A welding robot carries its wire spool on the turret. This bracket holds the spool's axle and, above it, the guide through which the wire leaves. Datum: the waist axis and the height of the turret's pad; x to the rear, y toward the spool.

- Pad: M8 threads at (84, 72), (128, 72) and (84, 108).
- Axle, with the floor of the spool's cover under it: seat at y 170, centre at x 151, 61 mm above the pad, with three M8 screws on a 56 circle. The spool's cover is 236 mm across, and the turret reaches to y 151, or to 157 at the waist motor's boss, which ends at x 62.
- Wire guide: upright, at x 259, y 218, in an insulating bush of 14 mm; its seat is 202 mm above the pad.
- A socket bracket on M5 screws at (136, 90) and (136, 134), and a cable clip on one at (92, 142), all on the foot.
- Full spool with axle and cover: 6.3 kg, centred 55 mm outside the axle's seat, with 0.6 g sideways as the robot turns.
- 600 a year.

The spool hangs lower than the pad, so its support must stand outside the turret. I bend one plate twice: a foot on the pad, an upright whose outer face is at y 170, and a tab at the top for the guide. The upright's inner face, at 164, clears the casting by 13 mm; the motor's boss ends 8 mm in x before the upright begins.

Foot and guide are more than 100 mm apart in x, so the upright is cranked to the rear on its way up.

The load at the foot's bend is about 6 Nm. Over 76 × 6 mm that is 13 MPa. Strength would allow thinner sheet, but 6 mm gives the M5 threads in the foot more than one diameter of hold, and it is eight times as stiff as 3 mm, which keeps a swinging spool quiet.

The plate is laser-cut mild steel with 8 mm bend radii. The guide's hole is 14.3 mm for its bush. A fourth 9 mm hole marks the axle's centre. It is powder-coated.

CAD program (build123d, mm):

```python
"""Spool bracket.

x is the brief's x. y is the height above the robot's foot, with the turret's pad at 235.
z runs from the upright's outer face (the brief's y 170) toward the turret.
"""

from math import copysign, cos, pi, radians, sin, tan
from typing import NamedTuple
from build123d import *

class Pocket(NamedTuple):
    """A machined rectangle from corner lo to corner hi. Without a corner radius it is an open face. band: only its rim is cut, so wide."""
    axis: str
    top: float
    floor: float
    lo: tuple
    hi: tuple
    r: float = 0
    band: float = 0


class Holes(NamedTuple):
    """A hole pattern. kind: drill, ream, sink (flat-bottomed), tap (blind), nut (tapped through), port (mouth tapped)."""
    axis: str
    kind: str
    d: float
    top: float
    floor: float
    points: list


class Bend(NamedTuple):
    """A bend line in the flat; the flap lies left of the way from a to b."""
    a: tuple
    b: tuple
    angle: float


class Sheet(NamedTuple):
    thickness: float
    radius: float
    k: float

    @property
    def allowance(self):
        return pi / 2 * (self.radius + self.k * self.thickness)

    @property
    def setback(self):
        return self.radius + self.thickness


def polar(r, angle, at=(0, 0)):
    return (at[0] + r * cos(radians(angle)), at[1] + r * sin(radians(angle)))


def ring(pcd, count, first=0.0, at=(0, 0)):
    return [polar(pcd / 2, first + 360 * k / count, at) for k in range(count)]


def grown(lo, hi, r, by):
    """A rounded rectangle, larger by so much all round."""
    return (lo[0] - by, lo[1] - by), (hi[0] + by, hi[1] + by), r + by


PITCH = {3: 0.5, 4: 0.7, 5: 0.8, 6: 1, 8: 1.25, 10: 1.5, 14: 1.5, 16: 1.5}  # ISO 261; M14 and M16 are fine
DRILL_POINT, TAP_RUNOUT, PORT_THREAD = 140, 2, 12  # degrees, pitches, mm
TURRET_HUMP = 235
BRACKET_SCREWS = [(84, 72), (128, 72), (84, 108)]
THICK = Sheet(6, 8, 0.43)
SPOOL_AT, BRACKET_Y, BRACKET_TOP = (151, 296), 170, 437
SPOOL_PCD = 56
SPOOL_SCREWS = ring(SPOOL_PCD, 3, 90)
BRACKET_FOOT, BRACKET_TAB = (70, 146), (239, 281)
BRACKET_FRONT, BRACKET_BACK = [(70, 270), (118, 315), (142, 330), (239, 414)], [(281, 375), (190, 286), (174, 262), (146, 254)]
GUIDE_AT, COUPLING_AT, BRACKET_CLIP_AT = (259, 218), (158, 112), (92, 142)
COUPLING_SCREWS = [(-22, -22), (-22, 22)]
GUIDE_BUSH = 14


def spot(axis, level, at=(0, 0)):
    """The point at a level along an axis; at holds its other two coordinates, in the order x, y, z."""
    return Vector({"X": (level, *at), "Y": (at[0], level, at[1]), "Z": (*at, level)}[axis])


def facing(side, level=0.0, at=(0, 0)):
    """The place on a face that looks toward side, such as "-Y"."""
    axis = side[1]
    return Plane(spot(axis, level, at), (0, 1, 0) if axis == "X" else (1, 0, 0), spot(axis, int(side[0] + "1"))).location


def side_of(cut):
    return ("+" if cut.top > cut.floor else "-") + cut.axis


def spun(points):
    """A body of revolution about z through (diameter, z)."""
    with BuildPart() as body:
        with BuildSketch(Plane.XZ):
            Polygon(*[(d / 2, z) for d, z in dict.fromkeys(points)], align=None)
        revolve(axis=Axis.Z)
    return body.part


def slab(axis, a, b, lo, hi, r=0.0):
    """A block between levels a and b along axis, its edges along that axis rounded."""
    p, q = spot(axis, min(a, b), lo), spot(axis, max(a, b), hi)
    with BuildPart() as block:
        with Locations((p + q) / 2):
            Box(*(q - p))
        if r:
            fillet(block.edges().filter_by(getattr(Axis, axis)), r)
    return block.part


def hole_profile(holes):
    d, depth = holes.d, abs(holes.top - holes.floor)
    if holes.kind in ("drill", "sink", "nut"):
        return [(0, 0), (d, 0), (d, -depth), (0, -depth)]
    pilot = d - 0.2 if holes.kind == "ream" else round((d - PITCH[d]) * 20) / 20
    if holes.kind == "port":
        depth, end = PORT_THREAD, depth + 0.3
    else:
        end = depth + (1 if holes.kind == "ream" else TAP_RUNOUT * PITCH[d])
    return [(0, 0), (d, 0), (d, -depth), (pilot, -depth), (pilot, -end), (0, -end - pilot / 2 / tan(radians(DRILL_POINT / 2)))]


def cutters(cut):
    """The solids that a machined feature takes away."""
    if isinstance(cut, Pocket):
        whole = slab(*cut[:6])
        return [whole - slab(*cut[:3], *grown(cut.lo, cut.hi, cut.r, -cut.band)) if cut.band else whole]
    if isinstance(cut, Holes):
        hole = spun(hole_profile(cut))
        return [facing(side_of(cut), cut.top, at) * hole for at in cut.points]
    depth = abs(cut.top - cut.floor)
    return [facing(side_of(cut), cut.top, cut.at) * spun([(cut.island, 0), (cut.d + 2 * cut.lead, 0), (cut.d, -cut.lead), (cut.d, -depth), (cut.island, -depth)])]


def machine(*cuts):
    """Cuts faces, seats and holes into the part that is being built."""
    for cut in cuts:
        add(cutters(cut), mode=Mode.SUBTRACT)


def outline(points, r=0.0):
    with BuildSketch() as sketch:
        Polygon(*(points if sum(a[0] * b[1] - a[1] * b[0] for a, b in zip(points, points[1:] + points[:1])) > 0 else points[::-1]), align=None)
        if r:
            fillet(sketch.vertices(), r)
    return sketch.sketch


def folded(flat, sheet, bends):
    """A flat blank, bent. The bends are listed from the outermost flap inward."""
    t, zones = sheet.thickness, []
    for bend in bends:
        a, b = Vector(bend.a), Vector(bend.b)
        along = (b - a).normalized()
        left = Vector(0, 0, 1).cross(along) * (sheet.allowance / 2)
        zones.append((a, b, along, left))
    gaps = [Face(Wire.make_polygon([a - along - left, b + along - left, b + along + left, a - along + left])) for a, b, along, left in zones]
    flaps = [(face, [Solid.extrude(face, (0, 0, t))]) for face in flat.face().cut(*gaps).faces()]
    for bend, (a, b, along, left) in zip(bends, zones):
        child, parent = (min(flaps, key=lambda flap: flap[0].distance_to((a + b) / 2 + left * side))[1] for side in (1.1, -1.1))
        up = Vector(0, 0, t)
        axis = Axis(a - left + Vector(0, 0, t + sheet.radius if bend.angle > 0 else -sheet.radius), along * copysign(1, bend.angle))
        parent.append(Solid.revolve(Face(Wire.make_polygon([a - left, b - left, b - left + up, a - left + up])), abs(bend.angle), axis))
        parent.extend(solid.translate(left * -2).rotate(axis, abs(bend.angle)) for solid in child)
    return parent[0].fuse(*parent[1:], tol=1e-4)


def pierced(blank, *patterns):
    """A flat blank with round holes; each pattern is (diameter, points)."""
    with BuildSketch() as flat:
        add(blank)
        for d, points in patterns:
            with Locations(*points):
                Circle(d / 2, mode=Mode.SUBTRACT)
    return flat.sketch


def bend_across(x0, x1, y, angle):
    """A bend along x. With x0 < x1 the flap lies on the side away from y = 0; with the ends swapped, on the side toward it."""
    return Bend((x0, y), (x1, y), angle) if y > 0 else Bend((x1, y), (x0, y), angle)


BRACKET_TAPS = [(COUPLING_AT[0] + x, COUPLING_AT[1] + y) for x, y in COUPLING_SCREWS] + [BRACKET_CLIP_AT]
BRACKET_THREADS = Holes("Y", "nut", 5, TURRET_HUMP, TURRET_HUMP + THICK.thickness, [(x, BRACKET_Y - y) for x, y in BRACKET_TAPS])


def spool_bracket_flat():
    """A cranked upright, with a foot bent toward the turret and a tab bent over the spool."""
    low, high, bend = TURRET_HUMP + THICK.setback, BRACKET_TOP - THICK.setback, THICK.allowance
    on_foot = lambda x, y: (x, low - bend - (BRACKET_Y - THICK.setback - y))
    on_tab = lambda x, y: (x, high + bend + y - BRACKET_Y - THICK.radius)
    blank = outline([on_foot(x, 58) for x in BRACKET_FOOT[::-1]] + BRACKET_FRONT + [on_tab(x, GUIDE_AT[1] + 16) for x in BRACKET_TAB] + BRACKET_BACK, 3)
    flat = pierced(blank, (9, [on_foot(*p) for p in BRACKET_SCREWS] + [(SPOOL_AT[0] + x, SPOOL_AT[1] - y) for x, y in [(0, 0), *SPOOL_SCREWS]]), (GUIDE_BUSH + 0.3, [on_tab(*GUIDE_AT)]))
    return flat, [bend_across(*BRACKET_TAB, high + bend / 2, -90), bend_across(*BRACKET_FOOT[::-1], low - bend / 2, 90)]


flat, bends = spool_bracket_flat()
with BuildPart() as bracket:
    add(folded(flat, THICK, bends))
    machine(BRACKET_THREADS)

result = bracket.part
```
